Each end of a 900 kg cutting gantry stands on a welded truck with two wheels in line, and this part is the wall that holds the inner ends of their fixed axles. The axles are 30 mm in diameter and 1,150 mm apart; take the line through their centres as datum. The rail's top is 60 mm below it. A floor plate joins the wall from 41.5 to 29.5 mm below the datum. A top plate joins it at the upper edge, and its seat is ground at 316 mm above the datum. End plates close the truck 640 mm either side of its middle. A wheel may carry 4.4 kN when the gantry rocks, half of it on this wall. Sparks and dust strike this side. 120 are wanted each year.

With sparks on this side, the wall stays closed: a flat S235 plate with no openings but the two axle holes. It is laser-cut, and welding makes it part of the truck's box.

At 10 mm thick, an axle presses on its hole with 2,200 / (30 x 10) = 7 MPa, so the plate is chosen for welding and stiffness rather than for strength.

The plate is 365 mm high. Its lower edge is 49.5 mm under the axle line, 10.5 mm clear of the rail, and leaves an 8 mm ledge below the floor plate for a weld. Its upper edge stops 0.5 mm under the top plate's ground seat, so the grinding wheel passes over it.

Welding pulls the holes out of line, so the laser cuts them at only 28 mm, which leaves 1 mm a side. They are then bored in line and reamed to 30.04 mm, the size in the model, through both walls of the finished truck. The axles then slide in, and can be drawn out to change a wheel.

The model, in FreeCAD:

```python
"""Truck inner side, with its axle holes as reamed. The origin is amid the lower edge, z up; the axle line, which is the datum, lies at z = 49.5."""

import FreeCAD as App
import Part
from FreeCAD import Vector

FAR = Vector(0, 1, 0)
GRIND = 0.5  # comes off seats and running faces, once their weldment is stress relieved and straightened

SOLE_T = 15
FOOT_T = 10
WEB_H = 55
HEAD_BAR = (50, 40)
HEAD_H = HEAD_BAR[1] - GRIND
WEB_Z = SOLE_T + FOOT_T
HEAD_Z = WEB_Z + WEB_H
RAIL_TOP = HEAD_Z + HEAD_H
TRUCK_L = 1300
TRUCK_H = 365
TRUCK_Z = 130
TRUCK_T = 10
END_X = TRUCK_L / 2 - TRUCK_T
WHEEL_X = 575
WHEEL_D = 120
AXLE_Z = RAIL_TOP + WHEEL_D / 2 - TRUCK_Z
AXLE_HOLE = 30.04

side = Part.makeBox(2 * END_X, TRUCK_T, TRUCK_H, Vector(-END_X, 0, 0))
for x in (-WHEEL_X, WHEEL_X):
    side = side.cut(Part.makeCylinder(AXLE_HOLE / 2, TRUCK_T, Vector(x, 0, AXLE_Z), FAR))

result = side
Part.show(result)
```
